The front half of a delivery robot's round base is both its skin and its bumper. Positions in mm: x, y rearward from the centre, z from the floor.

- Outside radius at most 255; 20 or more above the floor. Covers of radius 245 begin at z=281.6.
- It slides 6 rearward, toward the fixed rear half, whose edge is at y=0.2. Two plates, 4 thick, edge radius 243 but cut back ahead of y=-160 to radius 247 about (0,6), tops at z=34 and 274, carry it on 7 mm stud heads: (±218,-80) and (±40,-224) on the upper, (±218,-80) under the lower.
- Four springs, 9 outside and 35 long, push from (±166,-138) at z=32 and 272, in notches of the plates 15 wide and open to the front.
- Switch plungers: (±182,-151,39).
- Lidar at (0,-183), 50 square up to z=190 and 50 round from there to z=226, needs a view of 210 degrees at z=204 to 223.
- Depth camera: three lenses 27 apart, looking 42 degrees up through (0,-239,175); its bracket's face is y=-237, screws at (±24,134).
- A range sensor needs a 52 x 24 oval window at z=254.

Chairs strike it daily. 2,000 a year.

A shell with this many seats is a moulding: painted ABS, 3 mm thick, drawn forward. The lugs point to the rear and thicken toward the front, so they leave the tool with it.

Four forks ride on the upper plate astride its studs. Two pierced lugs under the lower plate keep the skirt on; their holes are 14 mm for 7 mm heads, so the 6 mm stroke ends before a lug strikes its stud. Two keepers under the upper plate stop it tilting. Pointed spigots find the springs' free ends, and two ribs meet the plungers.

The lidar's slot is 38 mm high at the very front and 29 at its two ends. Its floor and roof close in by 1.5 and 1 degrees, which is also their draft, and its V-shaped back wall leaves over 220 degrees open.

The camera looks out of a scoop that lies square to its view. Its three 9 mm holes run across the draw, so they are drilled afterwards, as are the lower lugs' holes.

The part in CadQuery (millimetres):

```python
"""Front skirt."""

import math
import cadquery as cq

WALL = 3
SEAM = 0.4
BASE_R = 250
SKIRT_Z = 25
WAIST_Z = 280
LIP_R = 239.5
LIP_FALL = 5
SLOT_FLOOR, SLOT_TOP, FLOOR_RISE, ROOF_FALL = 194, 232, 1.5, 1
SLOT_BACK, SLOT_END = (45, -148), (270, -30)
SCOOP_Z, SCOOP_TILT, SCOOP_R, SCOOP_CENTRE = 163, 48, 88, 247
EYE_UP, EYE_PITCH, EYE_D = 16, 27, 9
WINDOW_Z, WINDOW_W, WINDOW_H = 254, 52, 24
DIMPLE_Z = 140
LUGS, LUG_DRAFT = [(-218, -80), (-40, -224), (40, -224), (218, -80)], 0.55
LOW_LUGS, KEEPERS = LUGS[::3], [(-80, -212), (80, -212)]
STUD_D = 7  # the skirts hang on the heads of M4 cap screws
BUMPER_TRAVEL = 6
BUMPER_X = 182
BUMPER_Y = -129
PLUNGER_OUT = 22
PLUNGER_UP = 5
RETURN_X = 166
RETURN_Y = -138
RETURN_L = 35
SPIGOT_L = 6
BODY_R = 245
PLATE_Z = 30
PLATE_T = 4
DECK_Z = 181
DECK_T = 5
BODY_Z = 270
BODY_T = 4
PLATE_TOP, DECK_TOP, BODY_TOP = PLATE_Z + PLATE_T, DECK_Z + DECK_T, BODY_Z + BODY_T
LIDAR_Y = -183
LIDAR_W = 50
CAMERA_BACK = 15.5
CAMERA_FEET = [(-24, 134), (24, 134)]
PILOT = 2.3
X, Y, Z = cq.Vector(1, 0, 0), cq.Vector(0, 1, 0), cq.Vector(0, 0, 1)


def tan(degrees):
    return math.tan(math.radians(degrees))


def moved_left(points, by):
    """The points of an open line, each side moved to its left."""
    ways = [(cq.Vector(b) - cq.Vector(a)).normalized() for a, b in zip(points, points[1:])]
    mitres = [(a + b) * (1 / (1 + a.dot(b))) for a, b in zip(ways[:1] + ways, ways + ways[-1:])]
    return [(x - by * m.y, y + by * m.x) for (x, y), m in zip(points, mitres)]


def pin(at, way, d, length, draft=0.0):
    """A round boss or hole that starts at a point with diameter d, and widens by its draft along way."""
    if draft:
        return cq.Solid.makeCone(d / 2, d / 2 + length * tan(draft), length, cq.Vector(at), way)
    return cq.Solid.makeCylinder(d / 2, length, cq.Vector(at), way)


def keyhole(at, r, length, draft, height):
    """A round hole that opens toward the back, and widens by its draft."""
    end = r + length * tan(draft)
    return (
        cq.Workplane("XY", origin=at)
        .moveTo(r, 0)
        .lineTo(end, length)
        .lineTo(-end, length)
        .lineTo(-r, 0)
        .threePointArc((0, -r), (r, 0))
        .close()
        .extrude(height)
    )


tilt = math.radians(SCOOP_TILT)
SCOOP = cq.Plane((0, -BASE_R, SCOOP_Z), X, (0, -math.sin(tilt), math.cos(tilt)))
EYES = cq.Plane(SCOOP.toWorldCoords((0, EYE_UP, 0)), X, SCOOP.zDir)
CAMERA_KNEE = EYES.toWorldCoords((0, -14, -CAMERA_BACK))
BUMPERS = [(BUMPER_X, BUMPER_Y), (-BUMPER_X, BUMPER_Y)]
RETURN_SEATS = [(RETURN_X, RETURN_Y), (-RETURN_X, RETURN_Y)]
RETURNS = [(x, y, z + PLATE_T / 2) for z in (PLATE_Z, BODY_Z) for x, y in RETURN_SEATS]
STUD_PLAY = BUMPER_TRAVEL + 1  # a blow ends on the plates' rims, before the lugs reach their studs
STUD_HOLE = STUD_D + STUD_PLAY
FRONT_SEAM = SEAM / 2 + BUMPER_TRAVEL  # the gap between the skirts is the bumper's stroke


def drum(inset):
    """The base's outside, or with an inset the room in it, under the lip at the waist."""
    r = BASE_R - inset
    if inset:
        points = [(0, 0), (r, 0), (r, WAIST_Z - 3.9), (LIP_R, WAIST_Z - 3.1), (LIP_R, WAIST_Z + 9), (0, WAIST_Z + 9)]
    else:
        lip = [(x, WAIST_Z + (BODY_R - x) * tan(LIP_FALL)) for x in (r, LIP_R - 2)]
        points = [(0, SKIRT_Z), (r - 1, SKIRT_Z), (r, SKIRT_Z + 1), *lip, (0, lip[1][1])]
    body = cq.Workplane("YZ").polyline(points).close().revolve(360, (0, 0, 0), (0, 1, 0))
    if not inset:
        body = body.edges(cq.selectors.NearestToPointSelector((0, 0, lip[0][1]))).fillet(4)
    return body


def lidar_slot(grow):
    """The slot round the front: its floor and roof close in toward a V-shaped back wall."""
    floor, roof = SLOT_FLOOR - grow, SLOT_TOP + grow
    back = moved_left([(-SLOT_END[0], SLOT_END[1]), (-SLOT_BACK[0], SLOT_BACK[1]), SLOT_BACK, SLOT_END], grow)
    plan = (
        cq.Workplane("XY")
        .polyline([(back[0][0], -BASE_R - 20), (back[-1][0], -BASE_R - 20), *back[::-1]])
        .close()
        .extrude(WAIST_Z)
        .edges(cq.selectors.BoxSelector((-60, -160, 1), (60, -130, WAIST_Z - 1)))
        .fillet(40 - grow)
    )
    slot = (
        cq.Workplane("YZ")
        .polyline([
            (-BASE_R - 30, floor - 30 * tan(FLOOR_RISE)),
            (0, floor + BASE_R * tan(FLOOR_RISE)),
            (0, roof - BASE_R * tan(ROOF_FALL)),
            (-BASE_R - 30, roof + 30 * tan(ROOF_FALL)),
        ])
        .close()
        .extrude(300, both=True)
        .intersect(plan)
    )
    return (
        slot.edges()
        .filter(lambda e: e.Center().y > SLOT_BACK[1] - 1 and abs(e.Center().x) < 250 and abs(e.tangentAt(0.5).z) < 0.5)
        .fillet(10 + grow)
    )


def scoop(grow):
    """The upturned scoop in front of the depth camera."""
    hollow = pin((0, -205, SCOOP_CENTRE), -Y, 2 * (SCOOP_R + grow - 40 * tan(10)), 60, 10)
    return (
        cq.Workplane(obj=hollow)
        .intersect(cq.Workplane(SCOOP).workplane(offset=-grow).rect(600, 600).extrude(300))
        .intersect(cq.Workplane("XY").rect(600, 600).extrude(SLOT_FLOOR + 15))
    )


def blade(x, y, z, w, t, length):
    """A rib or lug whose tip is w x t at a point; it thickens toward the front."""
    more = 2 * length * tan(LUG_DRAFT)
    return (
        cq.Workplane("XZ", origin=(x, y, z))
        .rect(w, t)
        .workplane(offset=length)
        .rect(w + more, t + more)
        .loft()
    )


def spigot(x, y, z):
    """It comes to a point, which finds a spring that is 2.5 off its line."""
    return (
        cq.Workplane("XZ", origin=(x, y - RETURN_L + SPIGOT_L, z))
        .rect(1.4, 2)
        .workplane(offset=SPIGOT_L)
        .rect(1.7, 7)
        .loft()
    )


def skirt_lugs():
    """Four forks lie on the body plate, astride its studs. Two lugs lie under the base plate:
    they are pierced, and their studs keep the sprung skirt on.
    Tilted, the sprung skirt bears on its forks and on two keepers under the body plate, 140 apart: it would take a friction of 0.57 to jam it."""
    rail, tip, length, slot = 0.42, 10, 70, STUD_D / 2 + 0.7
    t, off = WALL - rail - 2 * tip * tan(LUG_DRAFT), (WALL + rail) / 2
    lugs = cq.Workplane("XY")
    for x, y in LUGS:
        lugs = lugs.union(blade(x, y + tip, BODY_TOP + off, 19, t, length))
        for s in (-1, 1):
            lugs = lugs.union(
                cq.Workplane("XY", origin=(x + s * 7, y, BODY_TOP))
                .polyline([(1, tip - length), (0.4, 5), (-0.4, 5), (-1, tip - length)])
                .close()
                .extrude(1)
            )
        lugs = lugs.cut(keyhole((x, y + 0.4 - (STUD_PLAY + 0.6), BODY_TOP), slot, 20, 2, 2 * WALL))
    for x, y in LOW_LUGS:
        lugs = lugs.union(blade(x, y + tip, PLATE_Z - off - 0.6, STUD_HOLE + 8, t, length))
    for x, y in KEEPERS:
        lugs = lugs.union(blade(x, y, BODY_Z - off - 0.6, 15, t, 30))
    for x, y, z in RETURNS:  # a shoulder and a spigot for each spring
        lugs = lugs.union(blade(x, y - RETURN_L, z, 2, 11, 16)).union(spigot(x, y, z))
    for x, y in BUMPERS:  # these press the switches
        lugs = lugs.union(blade(x, y - PLUNGER_OUT, PLATE_TOP + PLUNGER_UP, 10, 2, 30))
    for x, z in CAMERA_FEET:  # the depth camera rides with the skirt, close behind its eyes
        lugs = lugs.union(pin((x, CAMERA_KNEE.y, z), -Y, 6, 12, 0.6))
    return lugs.intersect(cq.Workplane("XY").circle(BASE_R - 2.5).extrude(WAIST_Z))


def in_mouth(edge):
    middle = edge.positionAt(0.5)
    return SLOT_FLOOR - 1 < middle.z < SLOT_TOP + 1 and middle.y < 0 and math.hypot(middle.x, middle.y) > BASE_R - 0.01


def front_skirt_body():
    return (
        drum(0)
        .cut(lidar_slot(0))
        .edges()
        .filter(in_mouth)
        .fillet(3)
        .cut(scoop(0))
        .cut(cq.Workplane("XY", origin=(0, -BASE_R - 7.4, DIMPLE_Z)).sphere(8))
    )


room = drum(WALL).cut(lidar_slot(WALL)).cut(scoop(WALL))
skirt = (
    front_skirt_body()
    .cut(room)
    .intersect(cq.Workplane("XZ").workplane(offset=FRONT_SEAM).rect(600, 600).extrude(300))
    .union(skirt_lugs())
)
for x, z in CAMERA_FEET:
    skirt = skirt.cut(pin((x, CAMERA_KNEE.y, z), -Y, PILOT + 0.15, 8.6, -0.6))

# the lidar's notch
skirt = skirt.cut(keyhole((0, LIDAR_Y - BUMPER_TRAVEL, DECK_TOP), LIDAR_W / 2 + 4, 66, 1, SLOT_TOP - 4 - DECK_TOP))

window = cq.Workplane("XZ", origin=(0, 8 - BASE_R, WINDOW_Z)).slot2D(WINDOW_W, WINDOW_H).extrude(10)
skirt = skirt.cut(window)

for k in (-1, 0, 1):
    skirt = skirt.cut(pin(EYES.toWorldCoords((k * EYE_PITCH, 0, 1)), -EYES.zDir, EYE_D, WALL + 2))
for x, y in LOW_LUGS:
    skirt = skirt.cut(pin((x, y - STUD_PLAY / 2, SKIRT_Z), Z, STUD_HOLE, 2 * WALL))

result = skirt
```
